- Two identical pieces form the perforated floor of a wafer robot's clean room. Clean air passes down through them, and they hide the cables below.
- Datum: the robot's vertical axis. One piece covers the side x > 0; the other is the same piece turned by 180°.
- Robot: a round body 355 mm across stands through the floor. The arm above it sweeps a radius of 293 mm even when folded.
- Supports: four posts under each piece, at x = 20 and 340 mm, y = ±320 mm, each with an M4 thread in its top.
- Room: a leg of the frame stands at x = 365 mm; a fixed ledge begins at y = 341 mm.
- Load: its own weight and a wiping hand, 20 N. Nobody steps on it.
- Environment: Class 100 air, wiped with isopropanol; no coating that could chip.
- 120 pieces a year.

A floor in one piece couldn't be lifted off over the arm, which sweeps 293 mm against the body's radius of 178 mm. It is therefore split through the robot's axis, with a 1 mm seam. Each half has a half-round cut-out of 357 mm diameter, which leaves 1 mm round the body.

The sheet is 2 mm stainless steel 304, laser cut and passivated. It needs no paint that could chip into the clean air, and it stands wiping with isopropanol.

Sixty-nine holes of 20 mm at 50 mm pitch open 217 cm² for the air. Holes that would come within 5 mm of the cut-out are left out, so its edge stays whole. Beside the robot, 105 mm of metal remains between the holes; there a hand adds 20 N x 640 / 4 / (105 x 2² / 6) = 46 N/mm². The outer edge is set back 16 mm over its middle 430 mm.

The part in build123d (millimetres):

```python
"""Floor half."""

from build123d import *

FLOOR_T = 2
FLOOR_X, FLOOR_Y, FLOOR_HOLE, FLOOR_PITCH = 360, 340, 20, 50
FLOOR_SCREW_X, FLOOR_SCREW_Y = (20, 340), 320
BODY_D = 355
CLEARANCE = {2: 2.4, 3: 3.4, 4: 4.5, 5: 5.5, 6: 6.6, 8: 9}
CUT = Mode.SUBTRACT
CENTRE = [(0, 0)]
HANGING = (Align.CENTER, Align.CENTER, Align.MAX)


def about(width, middle=0):
    return middle - width / 2, middle + width / 2


def shifted(points, *origins):
    return [(u + du, v + dv) for du, dv in origins for u, v in points]


def top(z, points=CENTRE):
    return [Pos(x, y, z) for x, y in points]


def pad(x, y, z, r=0, at=CENTRE, mode=Mode.ADD):
    """Extrudes a rectangle between the given limits, once at each point."""
    with BuildSketch(Plane.XY.offset(z[0])) as section:
        with Locations(*shifted(at, (sum(x) / 2, sum(y) / 2))):
            RectangleRounded(x[1] - x[0], y[1] - y[0], r) if r else Rectangle(x[1] - x[0], y[1] - y[0])
    extrude(section.sketch, z[1] - z[0], mode=mode)


def pocket(x, y, z, r=0, at=CENTRE):
    pad(x, y, z, r, at, CUT)


def boss(d, z, at=CENTRE, mode=Mode.ADD):
    with BuildSketch(Plane.XY.offset(z[0])) as section:
        with Locations(*at):
            Circle(d / 2)
    extrude(section.sketch, z[1] - z[0], mode=mode)


def bore(d, z, at=CENTRE):
    boss(d, z, at, CUT)


def drill(seats, d, depth):
    with Locations(*seats):
        Cylinder(d / 2, depth, align=HANGING, mode=CUT)


def clear(seats, size, depth):
    drill(seats, CLEARANCE[size], depth)


notch_x, notch_y, seam, opening = 344, 215, 0.5, BODY_D + 2
grid = [(FLOOR_PITCH * (i + 0.5), FLOOR_PITCH * j) for i in range(7) for j in range(-6, 7)]
with BuildPart() as floor:
    pad((seam, FLOOR_X), about(2 * FLOOR_Y), (0, FLOOR_T), 3)
    pocket((notch_x, FLOOR_X + 10), about(2 * notch_y), (0, FLOOR_T), 5)
    bore(opening, (0, FLOOR_T))
    bore(FLOOR_HOLE, (0, FLOOR_T), [p for p in grid if Vector(p).length > (opening + FLOOR_HOLE) / 2 + 5])
    clear(top(FLOOR_T, [(x, y) for x in FLOOR_SCREW_X for y in about(2 * FLOOR_SCREW_Y)]), 4, FLOOR_T)

result = floor.part
```
